This is the mounting plate of a bracket that carries a wheel bogie beside the hull. Four per vehicle, forty a year.

Datum: ground below the bracket's middle, y along the vehicle, z up. Behind the plate is a machined pad with M12 threads at y ±119, z 242 and 386, and two 8 mm dowels at y ±90, z 390, standing out 7 mm. In front, a trough of 6 mm aluminium sheet gets welded on: its floor is 84 mm wide at z 197, and its walls lean out as far as y ±136 at z 360. A roller's M20 stud also passes through to the pad at y 0, z 362; its 56 mm collar bears on the plate.

The bogie's load, 740 N standing and 2.2 kN on a crest, pushes up 88 mm out from the pad. The bracket must come off and return to the same line.

The plate spreads the trough's load to the bolts and puts the bracket back where it was. It is flat 5052-H32, laser cut, and welds to the trough.

It measures 280 x 216 mm, from z 190 to 406, so the whole trough lands on it with room for the weld. On a crest 2.2 kN x 88 mm = 194 N m tips it about its upper edge. The lower bolts, 164 mm below that, take about 0.6 kN each, so 8 mm of plate is stiff enough and also covers the dowels' 7 mm.

One dowel goes into an 8.2 mm hole, the other into a slot 3 mm longer. The hole sets the place and the slot only the angle, so weld shrinkage between them does not jam the plate. The bolt holes are 13.5 mm and leave locating to the dowels. The stud's hole is 22 mm, the usual clearance for M20, and leaves 1 mm round the stud, where the bolts have 0.75 mm. The pad's threads are cut before it is welded to the hull and its dowel holes after, so in a 20.5 mm hole, with only 0.25 mm to spare, the stud could foul the plate once the dowels hold it. The collar still has a broad seat.

The part in build123d (millimetres):

```python
"""Outrigger back. Drawn flat: x runs along the vehicle (the brief's y), y is the height above ground (its z), and z is the thickness, from the pad outward."""

from build123d import *

ROLLER_Z = 362
BACK_T = 8
BACK_W = 280
BACK_Z = (190, 406)
BACK_BOLTS = [(k * 119, z) for k in (1, -1) for z in (242, 386)]
DOWELS = [(k * 90, 390) for k in (1, -1)]
DOWEL_D = 8
CLEAR = {3: 3.4, 4: 4.5, 5: 5.5, 6: 6.6, 8: 9, 10: 11, 12: 13.5}
DOWN = (Align.CENTER, Align.CENTER, Align.MAX)


def level(z, facing=1):
    return Plane((0, 0, z), x_dir=(1, 0, 0), z_dir=(0, 0, facing))


def outline(points, on=Plane.XY):
    """A polygon; a corner's third number is its radius."""
    with BuildSketch() as sketch:
        Polygon(*[p[:2] for p in points], align=None)
        for x, y, radius in [p for p in points if len(p) > 2]:
            fillet(sketch.vertices().sort_by_distance((x, y, 0))[0], radius)
    return on * sketch.sketch


def oblong(width, height, radius, at=(0, 0), on=Plane.XY):
    return outline([(at[0] + a * width / 2, at[1] + b * height / 2, *[radius][:bool(radius)]) for a, b in ((-1, -1), (1, -1), (1, 1), (-1, 1))], on)


def holes(on, spots, diameter, depth):
    with Locations(*[on.location * Pos(*spot) for spot in spots]):
        Cylinder(diameter / 2, depth, align=DOWN, mode=Mode.SUBTRACT)


def station_plate(thickness, margin, bolt, spots, hole):
    extrude(oblong(BACK_W + 2 * margin, BACK_Z[1] - BACK_Z[0] + 2 * margin, 14, (0, sum(BACK_Z) / 2)), thickness)
    holes(level(thickness), BACK_BOLTS, bolt, thickness)
    holes(level(thickness), spots, hole, thickness)


spots = [(0, ROLLER_Z)]
hole = 22  # clears the roller's M20 stud while the dowels hold the plate

with BuildPart() as back:
    station_plate(BACK_T, 0, CLEAR[12], spots, hole)
    holes(level(BACK_T), DOWELS[:1], DOWEL_D + 0.2, BACK_T)
    with BuildSketch():
        with Locations(DOWELS[1]):
            SlotCenterToCenter(3, DOWEL_D + 0.2)
    extrude(amount=BACK_T, mode=Mode.SUBTRACT)

result = back.part
```
